- Side plate of a cradle that hangs a cable drum under a cart's deck; one on each side.
- Datum: the drum's axis. The deck's underside is 310 mm above it.
- Hangers beside the cheek have bolt holes for M12 at ±210 across, 190 and 260 up. The bolts come from outside.
- Flange bearing: four M14 bolts, 102 mm square; its shaft is 40 mm.
- A gearbox or slip ring box stands 75 mm off on four M10 bolts, 170 mm square. The gearbox with its motor weighs 22 kg.
- Tie rods join both cheeks with M12 screws at ±240 across, 130 up.
- On the drum's side face are a cable cleat, 195 mm from the axis, and a plug at 115. Both must be reached from below.
- The bolts have no nuts within reach.
- 200 a year.

With no room for nuts, the plate itself has to hold the threads, and that sets its thickness. At 15 mm, an M14 bolt gets one diameter of thread. The drum and drive together weigh far too little to need it.

It is laser cut from S235. The bearing, gearbox and hanger holes are drilled and tapped in one jig, so both cheeks match. Only the tie rods' holes are plain, 13.5 mm, because the rods hold those threads. A 60 mm hole clears the shaft.

The top edge runs to 310 mm and stops against the deck. Pushed up until it touches, the cradle is at the right height for the hangers' holes.

Below the tie rods the outline tapers from 540 mm wide to a foot of 220, which ends 110 mm under the axis. That leaves the drum's lower part open, so cleat and plug can be turned down there and undone.

The model, in CadQuery:

```python
"""Reel cheek."""

import cadquery as cq

TOP = 660
DECK_T = 20
UNDER = TOP - DECK_T
REEL_Z = 330
REEL_BORE = 40
CHEEK_T = 15
CHEEK_TOP = UNDER - REEL_Z
CHEEK_W = 500
CHEEK_FOOT = 110
CHEEK_BOLT_YS = (-210, 210)
CHEEK_BOLT_ZS = (190, 260)
CHEEK_BOLTS = [(y, z) for y in CHEEK_BOLT_YS for z in CHEEK_BOLT_ZS]
TIE_AT = (240, 130)
UCF_GRID = 102
SPACER_GRID = 170


def mirrored(half):
    return half + [(-x, y) for x, y in reversed(half)]


def grid(across, along):
    return [(i * across / 2, j * along / 2) for i in (-1, 1) for j in (-1, 1)]


TIE_HOLES = [(-TIE_AT[0], TIE_AT[1]), TIE_AT]

half = [(CHEEK_FOOT, -CHEEK_FOOT), (CHEEK_W / 2 + 20, TIE_AT[1] - 20), (CHEEK_W / 2 + 20, CHEEK_TOP)]
cheek = (
    cq.Workplane("XY")
    .polyline(mirrored(half))
    .close()
    .extrude(CHEEK_T)
    .edges("|Z")
    .fillet(20)
    .faces(">Z")
    .workplane(origin=(0, 0, 0))
    .hole(REEL_BORE + 20)
)
for d, places in ((14, grid(UCF_GRID, UCF_GRID)), (10, grid(SPACER_GRID, SPACER_GRID)), (12, CHEEK_BOLTS), (13.5, TIE_HOLES)):
    cheek = cheek.faces(">Z").workplane(origin=(0, 0, 0)).pushPoints(places).hole(d)

result = cheek
```
